In a small servo gearbox, two fixed steel gear pins need their free ends held by a glass-filled nylon cover, and this piece goes between pin and plastic. Take the gear-side face as zero. The pin is 2.005 mm across and its chamfered tip reaches 1.9 mm; the cover offers a 3.5 mm hole that ends at 2.1 mm, in a 5.8 mm boss whose face is at 0.4 mm. A turning gear with a collar up to 4 mm across runs 0.15 mm below zero and may touch lightly. At stall the pin pushes sideways with about 134 N, without turning. The cover is fitted blind over both pins at once. Yearly need: 40,000, two per servo.

A 2 mm pin bearing straight on the nylon would press on it with about 42 MPa, and the gear's collar would rub on plastic. A brass bush spreads the load: over the 1.3 mm of full shank inside the boss, 134 / (3.53 x 1.3) is 29 MPa.

It is turned from C360 bar, 2 mm long. The shank is 3.53 mm, 0.03 over its hole, with a 0.3 mm chamfer to start the press. A flange 4.2 mm across and 0.4 mm thick stops it on the boss and gives the collar a metal face to run against.

The bore is 2.03 mm, so the pin slides in with 0.025 mm of play. Its mouth is countersunk by 0.3 mm all round, which lets the cover find two pins that nobody can see.

CAD program (FreeCAD, mm):

```python
"""Pin bush."""

import FreeCAD as App
import Part
from FreeCAD import Vector

LEAD_IN = 0.3
RUNNING_BORE = 2.03  # reamed to size
BUSH_D, BUSH_PRESS, BUSH_L, BUSH_FLANGE = 3.5, 0.03, 2, (4.2, 0.4)
OVER = App.Placement(Vector(0, 0, 0), App.Rotation(Vector(1, 0, 0), 180))


def mouth(d, width):
    """The cone that chamfers a hole whose mouth looks up from z = 0."""
    return Part.makeCone(d / 2, d / 2 + width, width, Vector(0, 0, -width))


# The knurl that holds its shank in the cover is drawn plain
bush = Part.makeCylinder((BUSH_D + BUSH_PRESS) / 2, BUSH_L)
bush = bush.makeChamfer(LEAD_IN, [e for e in bush.Edges if e.CenterOfMass.z > BUSH_L - 0.001])
bush = bush.fuse(Part.makeCylinder(BUSH_FLANGE[0] / 2, BUSH_FLANGE[1])).removeSplitter()
bush = bush.cut(Part.makeCylinder(RUNNING_BORE / 2, BUSH_L))
bush = bush.cut(mouth(RUNNING_BORE, LEAD_IN).transformed(OVER.toMatrix()))

result = bush.removeSplitter()
Part.show(result)
```
